Drivers in gloves twist this weather cap off a charging inlet every day. Datum: the inner face of its locking disc, z 0, outwards positive.
- Inlet collar: 83 mm across, its rim at z 4.5 when locked. The cap shields this joint from rain.
- Locking disc, joined for life from inside: spigot 67.2 across up to z 7.5; a raised rim stops at z 8; a shoulder 72 across lies at z 5. An open window, 63 long and 9.5 wide at its waist, runs through it.
- Sealing ring: bore 69.8, outside 83.8, its back at z 7. The disc's shoulder holds it.
- A 0.8 mm steel cord holds the loose cap: 100 N tug.
- Turning takes up to 2.4 N m, with at most 40 N from the fingers.
- Nothing beyond z 32.
- -30 to +50 °C, sun; 20,000 a year.

For 2.4 N m at 40 N, the fingers need about 60 mm between them. So the grip is a bar some 66 mm long across the cap, waisted to 13 mm for the hand, with its top at z 24. Solid, it would sink and warp, so it is hollow with 2 mm walls and a 1 mm rib across the waist. The hollow opens through the disc's window.

The cap is injection moulded in PA6-GF30 V0. All inside shapes face one way, so no slide is needed.

The skirt's bore is 84.4 mm at its edge, about 0.6 mm clear of the collar all round, and it covers the joint. An inner ring centres the seal. Its 66.4 mm bore bites 0.4 mm a side on the spigot, for an ultrasonic weld about 2 mm long; a flared mouth guides the disc in.

The cord's eye is 3 mm thick at the skirt's edge. A 100 N pull across it bends it to about 47 MPa.

The model, in build123d:

```python
"""Cap."""

from build123d import *

DRAFT = 0.6
EYE_D = 6
EYE_HOLE = 2.5
EYE_T = 3
WELD_BITE = 0.4
WELD_LEAD = 0.35
CAP_R, CAP_H, CAP_WALL, CAP_EYE_AT = 44.7, 9.5, 2.5, 46.5
GRIP_R, GRIP_WAIST, GRIP_FLANK, GRIP_WALL, GRIP_END_Z = 31.5, 9.5, 73, 2, 16
GRIP_Z, GRIP_FLAT, GRIP_ARCH = 24, 16, 40
DISC_R = 36
DISC_H = 8
SPIGOT_R = 33.6
RING_R = 34.9
RING_Z = 5.1


def profile(*corners):
    """A section in the XZ plane from corners (r, z), or (r, z, radius) where rounded."""
    with BuildSketch(Plane.XZ, mode=Mode.PRIVATE) as s:
        Polygon(*[c[:2] for c in corners], align=None)
        for c in corners:
            if len(c) == 3:
                fillet(s.vertices().sort_by_distance((*c[:2], 0))[0], c[2])
    return s.sketch


def eye(z, r, centre, blend):
    """A tether eye that blends into a wall of radius r."""
    with BuildSketch(Plane.XY.offset(z), mode=Mode.PRIVATE) as s:
        Circle(r)
        with Locations((0, -r)):
            SlotCenterToCenter(2 * (centre - r), EYE_D, rotation=90)
        fillet(s.vertices().sort_by_distance((0, -r, 0))[:2], blend)
        Circle(r - 0.5, mode=Mode.SUBTRACT)
        with Locations((0, -centre)):
            Circle(EYE_HOLE / 2, mode=Mode.SUBTRACT)
    return s.sketch


def waist(z, grow=0):
    """The hollow of the cap's grip."""
    with BuildSketch(Plane.XY.offset(z), mode=Mode.PRIVATE) as s:
        Circle(GRIP_R + grow)
        with GridLocations(GRIP_WAIST + 2 * GRIP_FLANK, 0, 2, 1):
            Circle(GRIP_FLANK - grow, mode=Mode.SUBTRACT)
    return s.sketch


def grip(z, grow):
    """The arched bar on the cap, or its hollow."""
    top, end = GRIP_Z - GRIP_WALL + grow, GRIP_END_Z - GRIP_WALL + grow
    with BuildPart(mode=Mode.PRIVATE) as p:
        extrude(waist(z, grow - 0.3), GRIP_Z, taper=1)
        revolve(profile((0, 0), (DISC_R, 0), (DISC_R, end - 2), (GRIP_FLAT, top, GRIP_ARCH + grow), (0, top)), mode=Mode.INTERSECT)
    return p.part


seat_z = CAP_H - CAP_WALL
with BuildPart() as p:
    revolve(profile((CAP_R - CAP_WALL, 0, 0.4), (CAP_R, 0), (CAP_R - 0.2, CAP_H, 1.5), (0, CAP_H), (0, DISC_H),
                    (SPIGOT_R - WELD_BITE, DISC_H), (SPIGOT_R - WELD_BITE, RING_Z + WELD_LEAD), (SPIGOT_R + 0.3, RING_Z),
                    (RING_R, RING_Z), (RING_R, seat_z), (CAP_R - CAP_WALL - 0.2, seat_z)))
    # The grip, hollow with a rib across its waist
    add(grip(CAP_H, GRIP_WALL))
    with BuildPart(mode=Mode.SUBTRACT):
        add(grip(DISC_H, 0))
        with BuildSketch(Plane.XY.offset(DISC_H)):
            Rectangle(2 * GRIP_WAIST, 1)
        extrude(amount=GRIP_Z, taper=-DRAFT, mode=Mode.SUBTRACT)
    extrude(eye(0, CAP_R - 0.1, CAP_EYE_AT, 1.8), EYE_T)

result = p.part
```
